- Function: the lower part of the vessel that holds the drink in an insulated jug. It must hold at least 2.3 L below its joint.
- Datum: the jug's axis, with z = 0 at the joint with the vessel's upper part.
- The upper part ends in a flat flange 179 mm across, on a wall 173 mm across outside. The joint must be leakproof and can be reached from outside only.
- The floor rests on a firm insulating pad at z = -110.
- Two cork rings with a bore of 173.2 mm surround the foot from z = -110 to -90. Soft insulation is wound on above them.
- Load: 38 N of drink, spread over the floor.
- Drink at 0 to 95 °C, including fruit juice; washed with a bottle brush. US food-contact rules apply.
- Quantity: 100,000 a year.

Juice, heat and food rules point to 304 stainless steel. The pad supports the whole floor, and 38 N over 23,500 mm² is only 1.6 kPa, so 0.61 mm sheet is enough and keeps the jug light.

The piece is a plain cup 173 mm across and 110 mm deep, which holds 2.5 L. Its blank is about 1.9 times the cup's diameter, so it is drawn in two stages, then trimmed.

The floor's corner has a 10 mm radius: a brush reaches into it and the sheet draws round it easily. At the top a flat flange stands out 3 mm, to match the upper part's. The two flanges touch over their outer 1.5 mm. They are clamped together and fused from outside, without filler and with argon inside the vessel, through that whole depth: a slit left on the inside would hold juice where no brush reaches, and the steel would corrode there. The piece is passivated after welding.

CAD program (CadQuery, mm):

```python
"""Liner bottom."""

import cadquery as cq

sheet = 0.61  # stock thickness of every drawn piece
draw_radius = 1.5  # usual small corner of a drawn piece
liner_r = 86.5
floor_corner = 10
weld_flange = 3
liner_bottom_h = 110

t = sheet
flange_r = liner_r + weld_flange
bend_r = liner_r + draw_radius  # where the flange runs into its bend
bend_z = -sheet - draw_radius
floor_r = liner_r - floor_corner  # where the floor runs into its corner
corner_z = -liner_bottom_h + floor_corner

result = (
    cq.Workplane("XZ")
    # outer face, from the flange down to the floor
    .moveTo(flange_r, -sheet)
    .lineTo(bend_r, -sheet)
    .tangentArcPoint((liner_r, bend_z), relative=False)
    .lineTo(liner_r, corner_z)
    .tangentArcPoint((floor_r, -liner_bottom_h), relative=False)
    .lineTo(0, -liner_bottom_h)
    # inner face, back up to the flange
    .lineTo(0, -liner_bottom_h + t)
    .lineTo(floor_r, -liner_bottom_h + t)
    .tangentArcPoint((liner_r - t, corner_z), relative=False)
    .lineTo(liner_r - t, bend_z)
    .tangentArcPoint((bend_r, -sheet + t), relative=False)
    .lineTo(flange_r, -sheet + t)
    .close()
    .revolve(360, (0, 0, 0), (0, 1, 0))
)
```
